This panel is the floor of a TV cabinet and joins its case to its base. We need 5,000 a year. Measure from the panel's centre, x along the width, y to the rear.

Four 15 mm uprights stand on it at x = ±186.5 and ±540.5, with fronts at y = -188.5. The outer two end at y = 188.5. All have 6 mm dowel holes at y = -128 and 112. Screw pilots wait in the inner two at y = -96 and 80, and in the outer two at -96 and 144.

Below are legs with pilots for 5 mm screws at (±522, ±163), and aprons with pilots for 4 mm screws at (±186.5, ±163).

A back, 3 mm thick and 1,075 mm wide, is centred on y = 174. Its lower edge lies 5 mm below the uprights' ends and brings down up to 240 N at each end. The floor carries 60 N in each of three bays. Dry rooms.

The panel has to locate the uprights, seat the back and take screws from both sides. I use 15 mm MDF, sawn, routed and lacquered all over. At 1,100 x 381 mm it stands 2 mm proud of the outer uprights, so small errors in their position don't show as a step.

The back's groove is 5 mm deep, a third of the board, and 3.6 mm wide for a 3 mm sheet. It stops about 10 mm short of each end, under the outer uprights, so it can't be seen from the side. Its ends are round, as the cutter leaves them.

Dowel holes are 11 mm deep and leave 4 mm of board. The uprights' screws enter from below, with countersunk heads. Leg and apron screws enter from above: the inner uprights cover the apron screws, but the four leg screws stay visible on the floor.

The model, in OpenSCAD:

```openscad
// Bottom.

$fn = 96;

WIDTH = 1100;
DEPTH = 381;
T = 15;
INNER_D = 361;
BAY = 358; // open bay between the dividers
REVEAL = 2; // top and bottom stand proud of the uprights
CAM_PITCH = 240; // no cams in this panel: its dowels stand at this pitch,
GRID = 32; // the inner uprights' screws one grid step inward of them
BACK_T = 3;
GROOVE_W = 3.6;
GROOVE_DEPTH = 5;
SIDE_SCREWS_Y = [-96, 144]; // the rear one ties the side to the bottom where the back bears
LEG_W = 50;
LEG_T = 25;
LEG_INSET = 15;
LEG_SCREW_X = 12; // outward of the leg's middle
DOWEL_D = 6;
DOWEL_DEPTH = 11;
LEG_SCREW_D = 5;
SCREW_D = 4;
// Through bores: diameter, countersink diameter, countersink angle
SCREW_BORE = [4.5, 2 * SCREW_D, 90];
LEG_BORE = [5.5, 2 * LEG_SCREW_D, 90];
SIDE_D = DEPTH - 2 * REVEAL;
FRONT = -SIDE_D / 2;
MID_Y = FRONT + INNER_D / 2;
BACK_Y = FRONT + INNER_D + BACK_T / 2;
SIDE_X = (WIDTH - T) / 2 - REVEAL;
DIVIDER_X = (BAY + T) / 2;
UPRIGHT_X = [-SIDE_X, -DIVIDER_X, DIVIDER_X, SIDE_X];
GROOVE_RUN = 2 * SIDE_X - T + 2 * GROOVE_DEPTH;
LEG_X = (WIDTH - LEG_W) / 2 - LEG_INSET;
LEG_Y = (DEPTH - LEG_T) / 2 - LEG_INSET;
DOWEL_PITCH = CAM_PITCH - 2 * GRID;
eps = 0.01;

function pair(pitch, middle = 0) = [middle - pitch / 2, middle + pitch / 2];

function rows(xs, pitch, middle = MID_Y) =
    [for (x = xs, y = pair(pitch, middle)) [x, y]];

module at(points) {
    for (p = points) translate(p) children();
}

// Blind hole down from z = 0
module hole(d, depth) {
    translate([0, 0, -depth]) cylinder(d = d, h = depth + eps);
}

// Countersunk bore down from z = 0, through the panel
module csk_hole(bore) {
    slope = tan(bore[2] / 2);
    sink = bore[1] / 2 / slope;
    hole(bore[0], T + eps);
    translate([0, 0, -sink])
        cylinder(r1 = 0, r2 = bore[1] / 2 + eps * slope, h = sink + eps);
}

difference() {
    cube([WIDTH, DEPTH, T], center = true);

    translate([0, 0, T / 2]) {
        // Groove for the back
        hull()
            at([for (x = pair(GROOVE_RUN)) [x, BACK_Y]])
                hole(GROOVE_W, GROOVE_DEPTH);

        // Dowels, apron screws and leg screws from above
        at(rows(UPRIGHT_X, CAM_PITCH)) hole(DOWEL_D, DOWEL_DEPTH);
        at(rows(pair(2 * DIVIDER_X), 2 * LEG_Y, 0)) csk_hole(SCREW_BORE); // the dividers cover these heads
        at(rows(pair(2 * (LEG_X + LEG_SCREW_X)), 2 * LEG_Y, 0)) csk_hole(LEG_BORE);
    }

    // Screws into the dividers and sides from below
    // Seen from below: y keeps its direction, x is reversed
    rotate([0, 180, 0]) translate([0, 0, T / 2]) {
        at(rows(pair(2 * DIVIDER_X), DOWEL_PITCH)) csk_hole(SCREW_BORE);
        at([for (x = pair(2 * SIDE_X), y = SIDE_SCREWS_Y) [x, y]]) csk_hole(SCREW_BORE);
    }
}
```
